The sliding top of a patient table must end its travel against a rubber buffer. This part is what the buffer meets.

It belongs to a welded frame, on the inner side of a steel tube beam, 50 mm wide and 70 mm high, with 6 mm walls. The beam's side is flat from 9 to 60 mm above its underside. Positions are from the beam's end, inner side and underside:

- Struck face: 50 mm from the beam's end, square to the beam.
- Buffer: 30 mm diameter, axis 28 mm from the inner side and 25 mm up.
- The tabletop lies 69 mm above the underside.
- Shock: up to 5 kN along the beam.
- Painted with the frame; 200 a year.

The part carries a shock along the beam at a short lever, on a frame that is welded anyway. A block of S355 flat bar, sawn to length and welded on, needs no holes and no machining.

It stands 48 mm out from the beam and is 40 mm high, so the whole 30 mm buffer lands on it. The height stays within the tube's flat side, where it can be welded all round, and well under the tabletop.

Along the beam it is 30 mm thick. At the weld, 5 kN x 28 mm = 140 N m acts on 40 x 30² / 6 = 6,000 mm³, or 23 MPa. That is low for S355 and leaves the weld a good margin.

The model, in FreeCAD:

```python
"""Stop lug, in the table's frame: origin on the floor at the table's pivot, x along the beam, z up.

The beam's end is at x = 1105, its inner side at y = -178 and its underside at z = 890.5.
"""

import FreeCAD as App
import Part
from FreeCAD import Vector

BEAM_Y = 203
BEAM_W = 50
STOP_LUG_X, STOP_LUG_L, STOP_LUG_Z = (1055, 1085), 48, (900, 940)


def cuboid(x0, x1, y0, y1, z0, z1):
    return Part.makeBox(x1 - x0, y1 - y0, z1 - z0, Vector(x0, y0, z0))


BEAM_IN = BEAM_Y - BEAM_W / 2

lug = cuboid(*STOP_LUG_X, -BEAM_IN, STOP_LUG_L - BEAM_IN, *STOP_LUG_Z)

result = lug
Part.show(result)
```
